- Grip at the end of a steel lever, for a hand in a work glove. Each tool has two: 4,000 a year.
- The lever ends in a Ø11.8 spigot, 33 mm long, standing on a Ø17.5 shoulder. Datum: the shoulder's face.
- The lever's ratio is worked out for a hand centred 29.5 mm beyond that face.
- The hand pulls across the lever with up to 400 N and lets the grip roll in the palm as the lever swings through 130 degrees.
- The two knobs pass each other with their centres 73 mm apart sideways; leave at least 25 mm between them for fingers.
- Rain, oil, frost, and now and then a drop on concrete.
- It is never taken off in service.

The palm wants a ball, the shoulder wants a narrow neck, and a cone joining the two gives a pear. The ball is 42 mm across, centred 29.5 mm from the shoulder, and leaves 31 mm between the two knobs. The neck is 16.5 mm, just inside the shoulder's edge, so its rim is covered.

I mould it in bakelite. At 4,000 a year a compression mould pays, and the surface needs no paint and feels less cold than steel in frost. It is brittle, so a hard drop may chip it; I accept that.

The bore is 12.7 mm at the mouth and narrows by 0.64 mm over its 35 mm, which lets the core draw out. Glue fills what is left round the spigot, from 0.45 mm at the mouth to under 0.2 mm inside. The wall at the neck is 1.9 mm, so the long spigot has to carry the pull into the ball.

CAD program (OpenSCAD, mm):

```openscad
// Knob.

$fn = 96;

SPIGOT_L = 33;
KNOB_D = 42;
KNOB_CENTRE = 29.5;
KNOB_NECK = 16.5;
KNOB_BORE = 12.7;

// its bore is glued on the arm's spigot
r = KNOB_D / 2;
neck = KNOB_NECK / 2;
mouth = KNOB_BORE / 2;
deep = SPIGOT_L + 2;
flank = asin(r / norm([KNOB_CENTRE, neck])) - atan2(neck, KNOB_CENTRE);
steps = $fn / 3;

module knob() {
    rotate_extrude()
        polygon(concat(
            [
                [0, deep],
                [mouth - 0.32, deep],
                [mouth, 0.3],
                [neck, 0]
            ],
            // ball, from the flank up to the top
            [
                for (i = [steps:-1:0])
                    let (a = 90 - i * (90 + flank) / steps)
                    [r * cos(a), KNOB_CENTRE + r * sin(a)]
            ]
        ));
}

knob();
```
